The smallest valve in a steam trap, moved by the bucket through a carrier. It plugs a drain hole in the valve above it.

Take the floor of the carrier's recess as zero.

- Recess: 11 mm across, 3 mm deep. The cap over it has its inner face at 3.3 mm, its outer face at 7 mm, and a 6.5 mm hole.
- Drain hole: mouth 3.4 mm across with a 60° cone, narrowing to 3.2 mm. The mouth lies at 13.5 mm while the trap discharges.
- The carrier rises 4 mm, and the drain must then be shut. Before that the hole must be clear.
- Recess and drain hole may be 0.2 mm out of line.
- Held shut by 9 N, pulled off by up to 13 N, a million times a year.
- Flashing water at 185 °C.
- 1,000 a year.

Misalignment of 0.2 mm means that the valve must find its own centre. Its 10 mm head, 3 mm high, lies loose in the recess with 0.3 mm of end play, and the 6 mm shank has 0.25 mm of room all round in the cap's hole. The cap pulls the valve off its seat by the head.

The 60° point matches the mouth. It is 3.4 mm across at 9.5 mm above the head's underside, which is the mouth's 13.5 mm less the 4 mm of lift.

The point runs on to a 1 mm flat at 11.6 mm. With the trap open, the tip is therefore 1.9 mm below the hole and leaves it clear.

The valve is turned from 420 stainless, hardened to 52 HRC against flashing water and blows, and ground on the cone.

The part in CadQuery (millimetres):

```python
"""Pilot valve."""

import math
import cadquery as cq

LAND_TOP = 359
GASKET_T = 2
COVER_Z = LAND_TOP + GASKET_T
NOZZLE_H = 14
RING_T = 2
PILOT_LIFT = 4
BONNET_H = 60
GLAND_SPIGOT = 3
PISTON_H = 37
PISTON_ROOF = 4
VALVE_FLANGE = 2.5
PILOT_SEAT_D = 3.4
PILOT_ANGLE = 30
PILOT_D, PILOT_TIP, PILOT_HEAD_D, PILOT_HEAD = 6, 1, 10, 3
SHOULDER_H = 7
PEG_H = 13
NEST_H = PILOT_HEAD
BONNET_Z = COVER_Z - NOZZLE_H - RING_T - BONNET_H
STOP_Z = BONNET_Z + GLAND_SPIGOT  # the carrier's shoulder rests here while the trap discharges
VALVE_Z = STOP_Z + PISTON_H - PISTON_ROOF - VALVE_FLANGE
PILOT_Z = STOP_Z + SHOULDER_H + PEG_H - NEST_H
PILOT_TAN = math.tan(math.radians(PILOT_ANGLE))
PILOT_SHANK = VALVE_Z - PILOT_LIFT - PILOT_Z - (PILOT_D - PILOT_SEAT_D) / 2 / PILOT_TAN
PILOT_H = PILOT_SHANK + (PILOT_D - PILOT_TIP) / 2 / PILOT_TAN


def turned(*points):
    """A half section (r, z), revolved about z."""
    return cq.Workplane("XZ").polyline(points).close().revolve(360, (0, 0), (0, 1))


part = turned((0, 0), (PILOT_D / 2, 0), (PILOT_D / 2, PILOT_SHANK), (PILOT_TIP / 2, PILOT_H), (0, PILOT_H))
head = cq.Workplane("XY").circle(PILOT_HEAD_D / 2).extrude(PILOT_HEAD)

result = part.union(head)
```
